- Joins a swivel castor to the two upright posts on which it springs up and down, at the side of a driverless truck.
- Datum: the castor's swivel axis and the top of its mounting plate.
- Castor: plate 80 x 80 mm, with four M8 threads on a 60 mm square, 9 mm deep. It lies flat against the carrier's underside. The wheel trails the swivel axis by 22 mm.
- Posts: 16 mm across, 38 mm each side of the axis in a line across the truck, with an M10 thread in the lower end. A 30 mm spring stands round each and presses on the carrier.
- Load: up to 3 kN from the castor when the springs reach their hard stop.
- Room: 70 mm from the axis in every direction.
- Floor dust and damp mopping; 600 a year.

Castor and posts overlap in plan, so a single flat plate joins them: S235, 82 x 110 mm and 12 mm thick, laser-cut with 10 mm corners, then drilled.

The posts' screws come up from below, where the castor's plate must lie flat. They are therefore countersunk M10; their heads take 6.2 mm of the thickness and leave 5.8 mm of metal above. The castor's four M8 screws go down through 9 mm holes from the top, beside the springs, so the castor can be changed without touching the posts.

With 3 kN in the middle between posts 76 mm apart, the moment is 57 N m, and the full section sees 29 MPa. The wheel trails by 22 mm, so with the wheel fore or aft the load also tips the carrier about the line of the posts, with 66 N m. On that line the countersinks leave 65 mm of the 110 mm, which see 42 MPa. Even the two together, 71 MPa, are far below the 235 MPa at which S235 yields, so the countersinks do no harm and mild steel will do. The 110 mm width carries the springs' full 30 mm seats. Powder coat keeps off damp.

The model, in build123d:

```python
"""Castor carrier."""

from build123d import *

UP = (0, 0, 1)
SIDES = (1, -1)
CLEAR = {3: 3.4, 4: 4.5, 5: 5.5, 6: 6.6, 8: 9, 10: 11, 12: 13, 14: 15}
HEADS = {"ISO4762": {3: (5.5, 3, 2.5), 4: (7, 4, 3), 5: (8.5, 5, 4), 6: (10, 6, 5), 8: (13, 8, 6), 10: (16, 10, 8)},
         "ISO7380": {4: (7.6, 2.2, 2.5), 5: (9.5, 2.75, 3), 6: (10.5, 3.3, 4), 8: (14, 4.4, 5)},
         "ISO10642": {4: (8.96, 2.48, 2.5), 6: (13.44, 3.72, 4), 10: (22.4, 6.2, 6)}}
CASTOR_BOLTS = 60
CARRIER = (82, 110)
CARRIER_T = 12
POST_Y = 38


def grid(width, height, centre=(0, 0)):
    """The four corners of a rectangle."""
    return [(centre[0] + a * width / 2, centre[1] + b * height / 2) for a in SIDES for b in SIDES]


def at(point, way=UP):
    """A place whose z points that way."""
    return Plane(point, z_dir=way).location


def boss(points, way, d, length, mode=Mode.ADD):
    """Round bosses that start at the points."""
    with Locations(*(at(p, way) for p in points)):
        Cylinder(d / 2, length, align=(Align.CENTER, Align.CENTER, Align.MIN), mode=mode)


def holes(points, way, d, depth):
    boss(points, way, d, depth, Mode.SUBTRACT)


def countersinks(points, way, d, depth, tapped=False):
    """Holes for ISO 10642 screws."""
    head = HEADS["ISO10642"][d][0]
    holes(points, way, d if tapped else CLEAR[d], depth)
    with Locations(*(at(p, way) for p in points)):
        Cone(head / 2, d / 2, (head - d) / 2, align=(Align.CENTER, Align.CENTER, Align.MIN), mode=Mode.SUBTRACT)


def circles(points, d, mode=Mode.SUBTRACT):
    with Locations(*points):
        Circle(d / 2, mode=mode)


with BuildPart() as carrier:
    with BuildSketch():
        RectangleRounded(*CARRIER, 10)
        circles(grid(CASTOR_BOLTS, CASTOR_BOLTS), CLEAR[8])
    extrude(amount=CARRIER_T)
    countersinks([(0, s * POST_Y, 0) for s in SIDES], UP, 10, CARRIER_T)

result = carrier.part
```
